- Job: the arm of a motorcycle turn signal. It carries the head, leads a 2 mm feed wire through its middle and returns 1.9 A through its metal.
- Datum: the end inside the head.
- Head: clamp bore 12 H7 from 0 to 17 mm. A 6 mm bolt crosses at 8 mm, its axis 8 mm off the arm's axis. While it is in place the head may turn but must not slide off.
- Stop flange: seats on a shoulder at 87 mm, plate 2.5 mm thick with a 10.2 mm hole. Its collar, 12.2 mm inside, reaches back to 84 mm.
- From 89.5 mm: sleeve and washer with 10.2 mm holes, flats 8.7 mm apart; they must not turn.
- Nut: M10 x 1.25, from 111.2 to 119.6 mm, tightened to 15 N m (7.5 kN).
- Wire bushes: rubber, 5.3 mm across before they are pressed 8 mm deep into each end of the bore. They grip the wire and keep it off the steel.
- Load: 100 N sideways, 25 mm beyond the datum end.
- Rain and salt; bright finish.
- 100,000 a year.

The wire asks for a tube and the load for steel, so I turn the stalk from bright drawn S355 tube, 12 mm outside with a 5 mm bore. At the collar's mouth the load gives 100 x 109 / 165 mm³ = 66 MPa.

The stud has two milled flats 8.5 mm apart, which key sleeve and washer. They run out in a 2.5 mm radius inside the flange's thickness, so the sleeve gets full flats from its first millimetre. There the bending is about 127 MPa and the nut adds 140 MPa, still below the 355 MPa yield.

The clamp seat is turned to 11.88 mm, to leave room for chrome in the 12 mm bore. A round groove of 3.25 mm radius clears the bolt by 0.25 mm and is 1.2 mm deep, so the head turns but can't come off. Under it 2.25 mm of wall remains. The bore's ends are chamfered 0.4 mm, to lead in the bushes that keep the wire off the steel. The tip stands at 123 mm, 3.4 mm beyond the nut.

The model, in CadQuery:

```python
"""Stalk."""

import cadquery as cq

LUG_X = 42
STALK_D, STALK_Z = 12, 23.5
BORE_X = 25
EAR_R = 9
BOLT_Z = 31.5
BOLT_X = LUG_X - EAR_R
SHOULDER_X, TIP_X = 112, 148
SEAT_D = STALK_D - 0.12  # with both plated, 0.03 to 0.1 of play in the clamp's H7 bore
BOLT_GROOVE_R = 3.25  # the pinch bolt lies in this groove, so that a slack head can't come off
STALK_BORE, END_CHAMFER, BORE_CHAMFER = 5, 0.8, 0.4
M10 = 10
STUD_FLATS = 8.5
RUN_OUT_R = 2.5
FLANGE_T = 2.5
STACK_X = SHOULDER_X + FLANGE_T

stalk = (
    cq.Workplane("XY")
    .circle(SEAT_D / 2)
    .extrude(LUG_X - BORE_X)
    .faces(">Z")
    .workplane()
    .circle(STALK_D / 2)
    .extrude(SHOULDER_X - LUG_X)
    .faces(">Z")
    .workplane()
    .circle(M10 / 2)
    .extrude(TIP_X - SHOULDER_X)
    .faces("<Z or >Z")
    .edges()
    .chamfer(END_CHAMFER)
    .faces(">Z")
    .workplane()
    .hole(STALK_BORE)
    .faces("<Z or >Z")
    .edges(cq.selectors.RadiusNthSelector(0))
    .chamfer(BORE_CHAMFER)
)

bolt_groove = (
    cq.Workplane("XZ")
    .moveTo(BOLT_Z - STALK_Z, BOLT_X - BORE_X)
    .circle(BOLT_GROOVE_R)
    .revolve(360, (0, 0, 0), (0, 1, 0))
)

# the flats run out inside the flange
flats = (
    cq.Workplane("YZ")
    .pushPoints([(side * (STUD_FLATS / 2 + RUN_OUT_R), (STACK_X + TIP_X) / 2 - BORE_X) for side in (-1, 1)])
    .slot2D(TIP_X - STACK_X + 2 * RUN_OUT_R, 2 * RUN_OUT_R, 90)
    .extrude(M10, both=True)
)

result = stalk.cut(bolt_groove).cut(flats)
```
